The battery of a washing drone hangs in a box below its frame. This is the box's side wall, left and right alike.

Heights are from the box's floor, lengths from the wall's middle.
- Corner posts, 8 mm square, at ±108. They have M3 threads at heights 20, 28, 96 and 104.
- End walls begin at ±112.
- The lid is 2 mm thick, with its top at height 109. Two tabs, 24 mm long at ±55, stick out 2 mm and must be held by the wall.
- A plastic battery guide is screwed on from outside at ±26 and ±78, height 7, with 2.9 mm screws.
- The floor carries the 7.5 kg pack. If the aircraft is laid on its side, the wall takes 74 N.
- Water must run out and air get in. The floor has four windows of its own, 42 x 66 mm. Mass counts.
- 400 a year.

A flat wall with many openings and no bends is a routing job. Phenolic laminate, 2 mm thick, is light, doesn't mind water and needs no tool of its own.

The plate is 224 mm long, to fit between the end walls. It stands 112 mm high, 3 mm above the lid, so that the tabs pass through closed slots. These measure 26.4 x 2.1 mm and hold the lid down without screws.

Eight 3.4 mm holes meet the posts, and four more the guide. The guide's row is close to the floor, so a sideways push goes in near the plate's lower edge and on to the posts.

Slanting slots, 27 x 8.5 mm, fill the middle for air and mass. They stop 12 mm above the floor and 14 mm short of the ends, which leaves a whole frame of material round all the screws. Slots that the border cuts short have corners of 1.6 mm radius, for a small cutter.

Water that lies lower than the slots leaves through the floor's windows, but not all of it, so that need is missed. The guide stands on the floor 6 mm inside the wall and is 11 mm high. Its four screw bosses and the posts part the gap behind it into five troughs, which stay full. The wall must get a half-round notch of 3 mm radius in its lower edge for each trough, at 0, ±52 and ±93. That leaves 9 mm of material between notch and slots.

CAD program (FreeCAD, mm):

```python
"""Box side. Lies flat: x along the aircraft, y up from the floor. The lid's tabs go through its two slots."""

import math

import FreeCAD as App
import Part
from FreeCAD import Vector

BOX_Y = 114
BOX_Z = 354
BOX_TOP = 463
BOX_T = 2
BOX_POST = 8
SIDE_SCREWS = (374, 382, 450, 458)
SLOT_L, SLOT_W, SLOT_ANGLE, SLOT_STEP, SLOT_ROW, SLOT_BORDER, ROUTER_R = 27, 8.5, -35, (21.8, 1.1), (7.7, -21), 13, 1.6
TAB_L = 24
TAB_Y = 55
GUIDE_SCREWS, GUIDE_SCREW_Z = (-78, -26, 26, 78), 361
CLEAR = {2.5: 2.9, 3: 3.4, 4: 4.5, 5: 5.5, 6: 6.6, 8: 8.2}
BOTH = (-1, 1)


def round_holes(points, d):
    return [Part.Face(Part.Wire(Part.Circle(Vector(x, y, 0), Vector(0, 0, 1), d / 2).toShape())) for x, y in points]


def slot(x, y, length, width, angle=0):
    """Face of a round-ended slot, by its overall length and width."""
    a = math.radians(angle)
    centre = Vector(x, y, 0)
    along = Vector(math.cos(a), math.sin(a), 0)
    side = Vector(-math.sin(a), math.cos(a), 0) * (width / 2)
    end = along * ((length - width) / 2)
    tip = along * (length / 2)
    p1, p2, p3, p4 = centre - end - side, centre + end - side, centre + end + side, centre - end + side
    return Part.Face(Part.Wire([
        Part.LineSegment(p1, p2).toShape(),
        Part.Arc(p2, centre + tip, p3).toShape(),
        Part.LineSegment(p3, p4).toShape(),
        Part.Arc(p4, centre - tip, p1).toShape(),
    ]))


BOX_H = BOX_TOP - BOX_Z
POST_Y = BOX_Y - BOX_T - BOX_POST / 2


def slot_field(width, height, centre):
    """Slanting slots on a skew lattice, cut off at the border of a field; scraps too small for the cutter are left out."""
    slots = []
    w, h = width - 2 * ROUTER_R, height - 2 * ROUTER_R
    field = Part.makePlane(w, h, Vector(centre[0] - w / 2, centre[1] - h / 2, 0))
    for row in range(-6, 7):
        for k in range(-8, 9):
            x, y = (k * SLOT_STEP[i] + row * SLOT_ROW[i] for i in (0, 1))
            if abs(x) > width / 2 + 5 or abs(y) > height / 2 + 2:
                continue
            core = slot(centre[0] + x, centre[1] + y, SLOT_L - 2 * ROUTER_R, SLOT_W - 2 * ROUTER_R, SLOT_ANGLE).common(field)
            for face in core.Faces:
                if face.Area > 8:
                    slots += face.makeOffset2D(ROUTER_R).Faces
    return slots


plate = Part.makePlane(2 * (BOX_Y - BOX_T), BOX_H + 3, Vector(-(BOX_Y - BOX_T), 0, 0))
holes = slot_field(2 * (BOX_Y - SLOT_BORDER - 3), BOX_H - 2 * SLOT_BORDER + 2, (0, BOX_H / 2))
holes += [slot(s * TAB_Y, BOX_H - BOX_T / 2, TAB_L + BOX_T + 0.4, BOX_T + 0.1) for s in BOTH]
holes += round_holes([(s * POST_Y, z - BOX_Z) for s in BOTH for z in SIDE_SCREWS] + [(y, GUIDE_SCREW_Z - BOX_Z) for y in GUIDE_SCREWS], CLEAR[3])

result = plate.cut(holes).Faces[0].extrude(Vector(0, 0, BOX_T))
Part.show(result)
```
